- Passes the turning of a toy's lower spindle to a shaft in its body, which is lowered on blind at assembly and lifted off for repair.
- Heights are from the spindle's top end.
- Spindle: 1.6 mm in diameter and knurled, from a shoulder at -4.0 up to 0.
- A spring, 5.0 mm inside and 6.2 outside, must be held down with its upper end at 0. It pushes up with 5 N, and nearly 7 N when a clutch slips.
- The body's shaft ends in a dog with its tip at 1.5: a 4.0 mm core with four splines, 1.7 wide, out to radius 3.3, pointed downward. It may stand 0.3 mm off centre.
- The deck above has a recess of 11.6 mm, whose ceiling is at 5.8.
- Torque: up to 23 mN m at 57 rpm.
- 200,000 a year.

Nobody can see or turn the two shafts while the body comes down, so the joint has to find itself. This half is a socket with four ribs that end in points near its mouth. Points meeting points turn each other aside, and a small funnel round the mouth gathers the dog in.

The socket's radius is 3.6 mm at the mouth and the ribs reach in to 2.3 mm, which leaves 0.3 mm round the dog's core and round the tips of its splines. The ribs are 1.2 mm wide, which leaves 0.33 mm between their flanks and those of the splines. Ribs as wide as the splines, 1.7 mm, would leave only about 0.16 mm there, and bind at about half of the 0.3 mm offset. The floor lies at 1.2 mm, 0.3 mm below the dog's tip.

The body, 9.6 mm across, ends at 5.1 mm, inside the deck's recess. Its underside holds the spring down. A 4.4 mm hub passes inside the spring and presses 4 mm deep on the knurl, down to the shoulder. The bore is blind, so a 1 mm floor closes it off from the socket.

Acetal suits the sliding ribs. It is injection moulded, with socket and bore cored from opposite ends.

The part in OpenSCAD (millimetres):

```openscad
// Coupling.

$fn = 96;

WALL = 1.3;
DRAFT = 1;
LOW_DRAFT = 0.6;
PLAY = 0.2;  // room over the spindle's end, and the radius of the ribs' points
FIT = 0.1;  // sets the ribs' points below the mouth; once rounded, they lie 0.2 below it
LEAD_IN = 0.3;
RELIEF = 0.5;  // depth and flare of the funnel; the ribs run as far into the wall
TAIL = 1.6;
GRIP = 0.02;  // on the plain wire; each hub sits on a knurl that stands 0.1 proud and is drawn plain
TAIL_BORE = TAIL - GRIP;
HUB = 4.4;
CLUTCH_Z = 44.1;
CLUTCH_SPRING_FITTED_LENGTH = 5.5;  // 5 N: the clutch slips at about 23 mN m
COUPLING_Z = CLUTCH_Z + WALL + CLUTCH_SPRING_FITTED_LENGTH;
COUPLING_TOP = 56;
DOG_Z = 52.4;
DOG_R = 3.3;
DOG_CORE = 4;
DOG_PLAY = 0.3;
DOG_SPLINES = 4;
SPLINE_POINT = 1;
RIB_W = 1.2;  // narrower than the dog's splines, which are 1.7, so that the flanks have DOG_PLAY too
COUPLING_D = 9.6;
COUPLING_HUB = 4;

eps = 0.01;
top = COUPLING_TOP - COUPLING_Z;
floor_z = DOG_Z - DOG_PLAY - COUPLING_Z;
socket = DOG_R + DOG_PLAY;

function slope(height, draft = DRAFT) = abs(height) * tan(draft);

// The side of a rib that rises from root and ends in a rounded point.
module rib_side(root, point) {
    eaves = point - SPLINE_POINT - PLAY;
    tip = point + PLAY;
    half_angle = atan(RIB_W / 2 / (tip - eaves));
    foot = RIB_W / 2 + slope(eaves - root);
    hull() {
        polygon([
            [-foot, root - eps], [foot, root - eps],
            [foot, root], [RIB_W / 2, eaves],
            [-RIB_W / 2, eaves], [-foot, root]
        ]);
        translate([0, tip - PLAY / sin(half_angle)])
            circle(PLAY);
    }
}

// Ribs between two radii that run along z from root, and end in a rounded point.
module splines(inner, outer, root, point, phase = 0) {
    for (k = [0 : DOG_SPLINES - 1])
        rotate((k + phase) * 360 / DOG_SPLINES)
            rotate([90, 0, 90])
                translate([0, 0, inner])
                    linear_extrude(outer - inner)
                        rib_side(root, point);
}

// The drafted cup and its hub, with the funnel above and the tail's bore below.
module body() {
    rotate_extrude()
        polygon([
            // bore
            [0, PLAY],
            [TAIL_BORE / 2, PLAY],
            [TAIL_BORE / 2, -COUPLING_HUB + LEAD_IN],
            [TAIL_BORE / 2 + LEAD_IN, -COUPLING_HUB],
            // outside
            [HUB / 2, -COUPLING_HUB],
            [HUB / 2 + slope(COUPLING_HUB, LOW_DRAFT), 0],
            [COUPLING_D / 2 + slope(top, LOW_DRAFT), 0],
            [COUPLING_D / 2, top],
            // funnel
            [socket + RELIEF, top],
            [socket, top - RELIEF],
            [socket - slope(top - floor_z), floor_z],
            [0, floor_z]
        ]);
}

union() {
    body();
    splines(DOG_CORE / 2 + DOG_PLAY, socket + RELIEF, floor_z, top - FIT, phase = 0.5);
}
```
